This piece joins a robot hand to the motor that swivels it. Datum: swivel axis on the top face of the motor's disc; x toward the thumb, y backward, z up, in mm.

The disc is 20 across, with four M3 threads on a 14 circle at 45° and a central screw head 5.6 across. The palm is an upright plate whose back lies at y −14. It has clearance holes for M3 x 5 screws at (x, z) −12.5, 9.5; −4.5, 9.5; and 9.5, 6.8, and holes for 2 mm locating pins at −14.5, 5.8 and 2.5, 5.8.

Behind the palm, a lead bush 10.6 across is centred at x −13, z 18.2. Right of x 0, the thumb's mounting comes down to z 10.5.

Worst loads: 1.5 N m about the axis, and 12 N fore or aft on a fingertip 195 above the disc. Indoors. 500 a year.

A level disc and an upright palm call for an angle, so I cut one blank and bend it once, with a 2 mm inside radius. The threads and pin holes go in afterwards in a jig, because the bend would shift them.

The push on the fingertip decides the material. It gives 12 × 195 = 2,340 N mm where the plate leaves the disc. If about 20 mm of width carries that, a 2 mm sheet sees 2,340 / (20 × 2² / 6) = 176 MPa, before counting the holes. That is too near the yield of soft aluminium, so I take S355, zinc-plated black. Steel also gives the three M3 threads a firm hold in 2 mm.

The bracket is 34 mm wide. Its upright rises to 12.7 mm on the left, 0.2 mm below the lead bush, and steps down to 10.1 mm on the right to pass under the thumb's mounting. The pin holes are reamed to 2 mm for pressed dowels. A 6.2 mm hole clears the central screw's head.

The model, in CadQuery:

```python
"""Wrist bracket. The origin lies on the swivel axis, on the face of the disc horn."""

import math

import cadquery as cq

M2, M3 = 2, 3
M3_CLEAR = 3.4
PAN_HEAD = {M2: (4, 1.6), M3: (5.6, 2.4)}  # ISO 7045: across, high
DOWEL_D = 2
PAD_H = 3
FOOT_T, PANEL_T = 5, 4
DECK = PAD_H + FOOT_T
TOP_H = 114
TAB_PLAY = 0.3
TOP_Z = DECK + TOP_H + PANEL_T
DISC_TOP = 17.5
DISC_CIRCLE = 14
WRIST_Z = 140
PALM_SET = 16
SHEET, BEND_R = 2, 2
WRIST_SCREWS = [(-12.5, 13), (-4.5, 13), (9.5, 10.3)]
WRIST_DOWELS = [(-14.5, 9.3), (2.5, 9.3)]
WRIST_W, WRIST_REACH = 34, 29
UPRIGHT_HIGH, UPRIGHT_LOW, UPRIGHT_STEP = 16.2, 13.6, -0.5  # it steps down under the thumb's bracket

left, right = -WRIST_W / 2, WRIST_W / 2
rise = WRIST_Z - TOP_Z - DISC_TOP
face, fold = SHEET - PALM_SET, SHEET + BEND_R
start, back = face + fold, WRIST_REACH - PALM_SET
high, low = UPRIGHT_HIGH + rise, UPRIGHT_LOW + rise

plate = (
    cq.Workplane("XY")
    .moveTo(left, start)
    .rect(WRIST_W, back - start, centered=False)
    .moveTo(0, 0)
    .circle(PAN_HEAD[M3][0] / 2 + TAB_PLAY)
    .polarArray(DISC_CIRCLE / 2, 45, 360, 4)
    .circle(M3_CLEAR / 2)
    .extrude(SHEET)
    .edges("|Z and >Y")
    .fillet(3)
)

diagonal = math.sqrt(0.5)
outer, inner = (BEND_R + SHEET) * diagonal, BEND_R * diagonal
bend = (
    cq.Workplane("YZ", origin=(left, 0, 0))
    .moveTo(face, fold)
    .threePointArc((start - outer, fold - outer), (start, 0))
    .lineTo(start, SHEET)
    .threePointArc((start - inner, fold - inner), (face + SHEET, fold))
    .close()
    .extrude(WRIST_W)
)

upright = (
    cq.Workplane("XZ", origin=(0, face, 0))
    .polyline([(left, fold), (right, fold), (right, low), (UPRIGHT_STEP, low), (UPRIGHT_STEP, high), (left, high)])
    .close()
    .extrude(-SHEET)
)
for x, z, radius in [(right, low, 3), (UPRIGHT_STEP, low, 1), (UPRIGHT_STEP, high, 1.5), (left, high, 3)]:
    corner = cq.selectors.NearestToPointSelector((x, face + SHEET / 2, z))
    upright = upright.edges(corner).fillet(radius)
upright = (
    upright.pushPoints([(x, z + rise) for x, z in WRIST_SCREWS])
    .hole(M3)
    .pushPoints([(x, z + rise) for x, z in WRIST_DOWELS])
    .hole(DOWEL_D)
)

result = plate.union(bend).union(upright)
```
